The body of a robot thumb needs a load-carrying frame; its floor is also the thumb's visible back. Datum: base pin, y toward the pad, z to the tip.

- Base joint at (0, 0) and tip joint at (11, 73.5), each with 3.5 mm bushes in both sides. The parts between them are 16 mm wide.
- Screw drive, 14.4 mm wide, on a face at y = −10.3. It has a key 5.5 × 4 × 1.8 mm at z 58.4 and M2 threads at z 52.9 and 63.9. Its motor reaches down to z 1.4.
- Plastic cover, 20 mm clear inside. It is held by 2 mm pins at (−5.8, 69.9) and one M2 screw at x = −5, seated at (11.8, 12.5) and heading backward and 27° upward.

The drive thrusts 330 N along z. A link from the tip's crank to the thumb's base returns most of it at the base joint; the rest comes back at the tip joint. The tip carries 15 N, 26 mm past that joint. Indoors, 500 a year.

The frame has to tie the drive to both joints and leave room for a motor between the sides. A channel does both: a floor 2 mm thick and two cheeks 1.8 mm thick, 16.2 mm apart, open toward the pad so that the drive goes in 18 mm nearer the tip and slides down, its motor passing under the lug for the cover's screw. At 19.8 mm overall it fits inside the cover. It is milled from 7075-T6.

The drive's 330 N goes into the floor through the key, not the screws. Over 3.9 × 1.8 mm that is about 47 MPa, which the aluminium bears easily. The two countersunk M2 screws from the back only clamp. Most of the thrust then runs down to the base pin. Between z 5.5 and 26 the cheeks are largely cut away, but the floor would carry even all 330 N alone: 11.3 mm behind the pin, its 19.8 × 2 mm section sees about 290 MPa, and 7075-T6 yields near 500.

The cheeks rise at both ends round the bushes and drop to y = 4.5 between them. Windows with round corners take weight out of their middle. Near the base one cheek keeps a slanted lug, 3.2 mm thick, square to the cover's screw. That gives the M2 thread eight turns and lets one screw draw the cover up and back.

CAD program (FreeCAD, mm):

```python
"""Thumb frame. A channel whose floor is the thumb's back. It carries the drive, both pairs of bushes and a lug for the cover's screw."""

import math
import FreeCAD as App
import Part
from FreeCAD import Vector

PIN_HOLDS = 1.99
BUSH = 3.5
LEAD_IN = 0.3
CORNER = 1.6  # inside corners, for a 3 mm cutter
M2 = 2
M2_CLEAR = 2.4
M2_SINK = 4.6
THUMB_JOINT = (11, 73.5)
KEY = (5.5, 4, 0.8)
KEY_AT = 21.5
HOUSING_SCREWS = (16, 27)
THUMB_BACK = -12.3
THUMB_FACE = 17.5
THUMB_BEVEL = 17
THUMB_BEVEL_ANGLE = 27
THUMB_BOTTOM = -3.3
THUMB_TOP = 76.7
THUMB_SHOULDER = (66.5, -2.2)  # where the back's bevel starts, and where it meets the top
COVER_PIN = (-5.8, 69.9)
COVER_SCREW = (-5, 6.6)
COVER_SEAT = 3
THUMB_FRAME_W, THUMB_GAP, THUMB_FLOOR, THUMB_WAIST = 19.8, 16.2, 2, 4.5
LUG_T, LUG_END, LUG_SPAN = 3.2, -2.6, (10.5, 16.5)
THUMB_DRIVE_AT = 36.9


def swing(point, degrees):
    """A side point (y, z) bent toward the pad about the origin."""
    c, s = math.cos(math.radians(degrees)), math.sin(math.radians(degrees))
    return point[0] * c + point[1] * s, point[1] * c - point[0] * s


def outline(*corners):
    """The face inside corners (u, v) or (u, v, radius), anticlockwise."""
    bends, edges = [], []
    for before, corner, after in zip(corners[-1:] + corners[:-1], corners, corners[1:] + corners[:1]):
        point = Vector(corner[0], corner[1], 0)
        radius = corner[2] if len(corner) > 2 else 0
        if not radius:
            bends.append((point, None, point))
            continue
        a, b = ((Vector(p[0], p[1], 0) - point).normalize() for p in (before, after))
        angle = a.getAngle(b) / 2
        reach = radius / math.tan(angle)
        middle = point + (a + b).normalize() * (radius / math.sin(angle) - radius)
        bends.append((point + a * reach, middle, point + b * reach))
    for (start, middle, end), (following, _, _) in zip(bends, bends[1:] + bends[:1]):
        if middle is not None:
            edges.append(Part.Arc(start, middle, end).toShape())
        edges.append(Part.LineSegment(end, following).toShape())
    return Part.Face(Part.Wire(edges))


def panel(u0, u1, v0, v1, radius=0):
    return outline((u0, v0, radius), (u1, v0, radius), (u1, v1, radius), (u0, v1, radius))


def across(sketch, width):
    """Extrudes a side sketch (y, z), that wide about the middle."""
    solid = sketch.extrude(Vector(0, 0, width))
    solid.Placement = App.Placement(Vector(-width / 2, 0, 0), App.Rotation(Vector(1, 1, 1), 120))
    return solid


def through(sketch, y0, y1):
    """Extrudes a front sketch (x, z) from y0 to y1."""
    solid = sketch.extrude(Vector(0, 0, y1 - y0))
    solid.Placement = App.Placement(Vector(0, y1, 0), App.Rotation(Vector(1, 0, 0), 90))
    return solid


def hole(at, along, d, depth, mouth=0):
    """A flat hole, with a 90 degree mouth of that diameter."""
    drill = Part.makeCylinder(d / 2, depth, at, along)
    if mouth:
        drill = drill.fuse(Part.makeCone(mouth / 2, d / 2, (mouth - d) / 2, at, along))
    return drill


def pivot(point, d, width):
    """A reamed hole across the piece, with a lead-in on both sides."""
    left, right = Vector(-width / 2, *point), Vector(width / 2, *point)
    wide = d / 2 + LEAD_IN
    return Part.makeCylinder(d / 2, width, left, Vector(1, 0, 0)).fuse([
        Part.makeCone(wide, d / 2, LEAD_IN, left, Vector(1, 0, 0)),
        Part.makeCone(wide, d / 2, LEAD_IN, right, Vector(-1, 0, 0))])


def key_outline(x, z):
    length, width, _ = KEY
    r, s = width / 2, (length - width) / 2
    a, b = Vector(x + r, z - s, 0), Vector(x + r, z + s, 0)
    c, d = Vector(x - r, z + s, 0), Vector(x - r, z - s, 0)
    return Part.Face(Part.Wire([
        Part.LineSegment(a, b).toShape(),
        Part.Arc(b, Vector(x, z + s + r, 0), c).toShape(),
        Part.LineSegment(c, d).toShape(),
        Part.Arc(d, Vector(x, z - s - r, 0), a).toShape()]))


THUMB_FLOOR_Y = THUMB_BACK + THUMB_FLOOR


def on_bevel(down, depth=0):
    """A side point that far down the cover's bevel, and that deep under its skin."""
    y, z = swing((-depth, -down), THUMB_BEVEL_ANGLE)
    return THUMB_FACE + y, THUMB_BEVEL + z


COVER_SCREW_AT = Vector(COVER_SCREW[0], *on_bevel(COVER_SCREW[1]))
COVER_SCREW_WAY = Vector(0, *swing((-1, 0), THUMB_BEVEL_ANGLE))
THUMB_SCREWS = [THUMB_DRIVE_AT + z for z in HOUSING_SCREWS]

half, (shoulder_z, shoulder_y), (lug_from, lug_to) = THUMB_GAP / 2, THUMB_SHOULDER, LUG_SPAN
down, bottom, (joint_y, joint_z) = COVER_SCREW[1], THUMB_BOTTOM + 0.3, THUMB_JOINT

part = across(outline(
    (THUMB_BACK, bottom + 0.6), (on_bevel(24, COVER_SEAT)[0], bottom, 4), (*on_bevel(down - 5, COVER_SEAT), 1), (THUMB_WAIST, 27, 6), (THUMB_WAIST, 60, 8),
    (joint_y + 3, joint_z - 3.5, 2), (joint_y + 3, joint_z + 3, 3), (shoulder_y, THUMB_TOP - 1.4, 3), (THUMB_BACK, shoulder_z)), THUMB_FRAME_W)

# the channel and its windows
part = part.cut(through(outline(
    (-half, -10), (half, -10), (half, 90), (-half, 90), (-half, lug_to, CORNER),
    (LUG_END, lug_to, 1), (LUG_END, lug_from, 1), (-half, lug_from, CORNER)), THUMB_FLOOR_Y, 20))
under = [on_bevel(down + k, COVER_SEAT + LUG_T) for k in (8.6, -5)]
part = part.cut(across(outline(
    (THUMB_FLOOR_Y, 5.5, CORNER), (*under[0], CORNER), (*under[1], CORNER), (2.5, 26, CORNER), (THUMB_FLOOR_Y, 26, CORNER)), 30))
for z in (30, 47):
    part = part.cut(across(panel(THUMB_FLOOR_Y + 2, THUMB_WAIST - 3, z, z + 14, 3.1), 30))

part = part.cut(pivot((0, 0), BUSH, THUMB_FRAME_W))
part = part.cut(pivot(THUMB_JOINT, BUSH, THUMB_FRAME_W))
part = part.cut(pivot(COVER_PIN, PIN_HOLDS, THUMB_FRAME_W))
part = part.cut(through(key_outline(0, THUMB_DRIVE_AT + KEY_AT), THUMB_BACK, THUMB_FLOOR_Y))
for z in THUMB_SCREWS:
    part = part.cut(hole(Vector(0, THUMB_BACK, z), Vector(0, 1, 0), M2_CLEAR, THUMB_FLOOR, mouth=M2_SINK))
part = part.cut(hole(COVER_SCREW_AT, COVER_SCREW_WAY, M2, COVER_SEAT + LUG_T + 1))

result = part.removeSplitter()
Part.show(result)
```
